- Frames the front edge of a table radio's curved cabinet and hides the end of its wall. 20,000 a year.
- Datum: centre line, table level, face of the flat front panel.
- Cabinet outline: 480 wide at 154 high, sides of radius 650, top of radius 1400 with its apex at 310, shoulders of radius 38, heels of radius 45, lower edge at 7.
- The cabinet wall is 6 thick, lies 2 inside that outline and ends 4 in front of the panel's face. The panel's edge starts just inside the wall.
- The frame is open at the bottom between x = -151 and 151.
- Room: 35 inwards from the outline, 18 forwards from the panel.
- People lift the 10.4 kg set by this edge. Living-room use; no visible fasteners or sharp edges.

The frame has to follow tight shoulders and still look like one piece. Strips joined at the corners would show their joints, so I rout it whole from 15 mm plywood, whose crossed plies leave no short grain at the bends, and lacquer it black.

A rebate 4 deep and 8.1 wide runs round the back of the outer edge. The wall's end sits in it, and the rim stands 2 mm proud and covers the end grain. Inside the rebate, 13.9 mm of flat back is glued to the panel. Over roughly 1,000 mm of length, the set's 102 N loads that glue with about 0.007 MPa.

The front is a roll 18 wide, rounded 10 outside and 6 inside, with a bead 4 wide and 5 high next to the panel.

An open horseshoe would spring while it is cut. The board therefore keeps a bridge between the feet, which is routed away last.

The part in CadQuery (millimetres):

```python
"""Rim."""

import math
import cadquery as cq

WIDTH = 480
HEIGHT = 310
TOP_R, SIDE_R, WIDEST_Z, SHOULDER_R, HEEL_R = 1400, 650, 154, 38, 45
FOOT_X = 151
RUNNER_H = 9
RIM_PROUD = 2
RIM_H, ROLL_W, ROLL_OUT_R, ROLL_IN_R, BEAD_W, BEAD_H, BEAD_R = 15, 18, 10, 6, 4, 5, 3
SHELL_T = 6
REBATE = 4
GLUE = 0.1
WALL = RIM_PROUD + SHELL_T


def outline(inset, height):
    """The cabinet seen from the front, set in by so much, as a plate of this height."""
    top_r, side_r = TOP_R - inset, SIDE_R - inset
    side_x = SIDE_R - WIDTH / 2
    bottom = RUNNER_H - RIM_PROUD + inset

    # heel: where the side arc meets the bottom
    heel_x = math.sqrt(side_r**2 - (bottom - WIDEST_Z) ** 2) - side_x

    # shoulder: where the side arc meets the top arc
    rise = WIDEST_Z - (HEIGHT - TOP_R)
    dist = math.hypot(side_x, rise)
    along = (top_r**2 - side_r**2 + dist**2) / (2 * dist)
    across = math.sqrt(top_r**2 - along**2)
    shoulder_x = (across * rise - along * side_x) / dist
    shoulder_y = HEIGHT - TOP_R + (along * rise + across * side_x) / dist

    return (
        cq.Workplane("XY")
        .moveTo(-heel_x, bottom)
        .lineTo(heel_x, bottom)
        .threePointArc((WIDTH / 2 - inset, WIDEST_Z), (shoulder_x, shoulder_y))
        .threePointArc((0, HEIGHT - inset), (-shoulder_x, shoulder_y))
        .threePointArc((inset - WIDTH / 2, WIDEST_Z), (-heel_x, bottom))
        .close()
        .extrude(height)
        .edges("|Z").edges(">Y").fillet(SHOULDER_R - inset)
        .edges("|Z").edges("<Y").fillet(HEEL_R - inset)
    )


def round_inside(band, radius):
    """Round the inner top edge of a closed band."""
    top = band.faces(">Z").val()
    return band.newObject(top.innerWires()[0].Edges()).fillet(radius)


roll = (
    outline(0, RIM_H)
    .faces(">Z").edges().fillet(ROLL_OUT_R)
    .cut(outline(ROLL_W, RIM_H))
)
roll = round_inside(roll, ROLL_IN_R)

bead = outline(ROLL_W, BEAD_H).cut(outline(ROLL_W + BEAD_W, BEAD_H))
bead = round_inside(bead, BEAD_R)

rebate = outline(0, REBATE).cut(outline(WALL + GLUE, REBATE))  # rebate for the shell

# open between the feet
opening = cq.Workplane("XY").box(2 * FOOT_X, HEIGHT / 2, RIM_H, centered=(True, True, False))

result = roll.union(bead).cut(rebate).cut(opening)
```
